Job: hold the moving end of an upright cable chain on a lifting column.

Take the column's centre line as datum, with heights from the line of the fixing screws. The column's right face lies 28 mm to the right and has two M5 threads, 12 mm in front of and behind the centre. A guide rail on that face ends 17 mm below the screws; keep above it. The chain's bracket, 64 mm wide, bears from behind on a plane 69 mm behind the centre. Its two M5 screws are 84 and 112 mm to the right, 7 mm below the datum height.

The chain and its cables pull up or down with about 30 N as the column moves at 0.3 m/s. Paint mist settles here and is wiped off. Quantity: 60 a year.

Two flat faces at right angles are needed, so this is a strip with one bend: one leg lies on the column, the other turns outward behind it to meet the chain. It is laser-cut 304 stainless, which stands wiping without paint.

The strip is 32 mm high and starts 16 mm below the screws, so it clears the rail's end by 1 mm. At 5 mm thick it gives the chain's M5 screws one diameter of thread, and no nuts are needed in front. The 30 N pull acts 68 mm beyond the bend and twists the first leg with 2 N m, about 8 MPa.

The inside bend radius is 7.5 mm. Holes on the column side are 5.5 mm. The chain's holes are tapped after folding.

The model, in FreeCAD:

```python
"""Chain anchor.

x runs to the right and y to the rear from the column's centre line.
Heights are not the brief's: the line of the fixing screws is at z = 619.
"""

import math

import FreeCAD as App
import Part
from FreeCAD import Vector

RIGHT = Vector(1, 0, 0)
FRONT = Vector(0, -1, 0)
SIDES = (-1, 1)
CLEAR = {3: 3.4, 4: 4.5, 5: 5.5, 6: 6.6, 8: 9, 12: 13.5}
CHAIN_BASE = 18.5
CHAIN_HOLE = 30
WIDE_CHAIN, NARROW_CHAIN = 95, 64
CHAIN_HOLES = {WIDE_CHAIN: 56, NARROW_CHAIN: 28}
NARROW_R = 125
Z_CHAIN_X = 98
Z_CHAIN_END = 642
BASE_Y = (-42, 44)
COLUMN_Y = 96
COLUMN_W = 56
CHAIN_PLATE_T = 6
Z_CHAIN_Y = BASE_Y[0] - CHAIN_PLATE_T - CHAIN_BASE
ANCHOR_T, ANCHOR_Z, ANCHOR_SCREWS = 5, (603, 635), [(-12, 619), (12, 619)]
ANCHOR_Y = Z_CHAIN_Y - COLUMN_Y + 2 * NARROW_R - CHAIN_BASE
ANCHOR_PATH = [((COLUMN_W + ANCHOR_T) / 2, -21), ((COLUMN_W + ANCHOR_T) / 2, ANCHOR_Y - ANCHOR_T / 2), (130, ANCHOR_Y - ANCHOR_T / 2)]


def pattern(pitches, centre=(0, 0)):
    """The corners of a rectangle of holes; a pitch of 0 makes it a pair."""
    return sorted({(centre[0] + a * pitches[0] / 2, centre[1] + b * pitches[1] / 2) for a in SIDES for b in SIDES})


def at_x(x, points):
    return [Vector(x, y, z) for y, z in points]


def at_y(y, points):
    return [Vector(x, y, z) for x, z in points]


def drill(shape, d, depth, points, way):
    return shape.cut([Part.makeCylinder(d / 2, depth, p, way) for p in points])


def bend_radius(t):
    return t if t < 3 else 1.5 * t


def folded(path, t, span):
    """Sheet whose middle runs to the rear, then bends to the right, between two heights."""
    (_, front), (x, y), (right, _) = path
    z = span[0]
    inner = bend_radius(t)
    outer = inner + t
    cx, cy = x + t / 2 + inner, y - t / 2 - inner
    c = math.sqrt(0.5)

    a = Vector(x - t / 2, front, z)
    b = Vector(x - t / 2, cy, z)
    b_mid = Vector(cx - outer * c, cy + outer * c, z)
    d = Vector(cx, y + t / 2, z)
    e = Vector(right, y + t / 2, z)
    f = Vector(right, y - t / 2, z)
    g = Vector(cx, y - t / 2, z)
    g_mid = Vector(cx - inner * c, cy + inner * c, z)
    h = Vector(x + t / 2, cy, z)
    i = Vector(x + t / 2, front, z)

    section = Part.Wire([
        Part.LineSegment(a, b).toShape(),
        Part.Arc(b, b_mid, d).toShape(),
        Part.LineSegment(d, e).toShape(),
        Part.LineSegment(e, f).toShape(),
        Part.LineSegment(f, g).toShape(),
        Part.Arc(g, g_mid, h).toShape(),
        Part.LineSegment(h, i).toShape(),
        Part.LineSegment(i, a).toShape(),
    ])
    return Part.Face(section).extrude(Vector(0, 0, span[1] - span[0]))


anchor = folded(ANCHOR_PATH, ANCHOR_T, ANCHOR_Z)
anchor = drill(anchor, CLEAR[5], ANCHOR_T, at_x(COLUMN_W / 2, ANCHOR_SCREWS), RIGHT)
anchor = drill(anchor, 5, ANCHOR_T, at_y(ANCHOR_Y, pattern((CHAIN_HOLES[NARROW_CHAIN], 0), (Z_CHAIN_X, Z_CHAIN_END - CHAIN_HOLE))), FRONT)

result = anchor
Part.show(result)
```
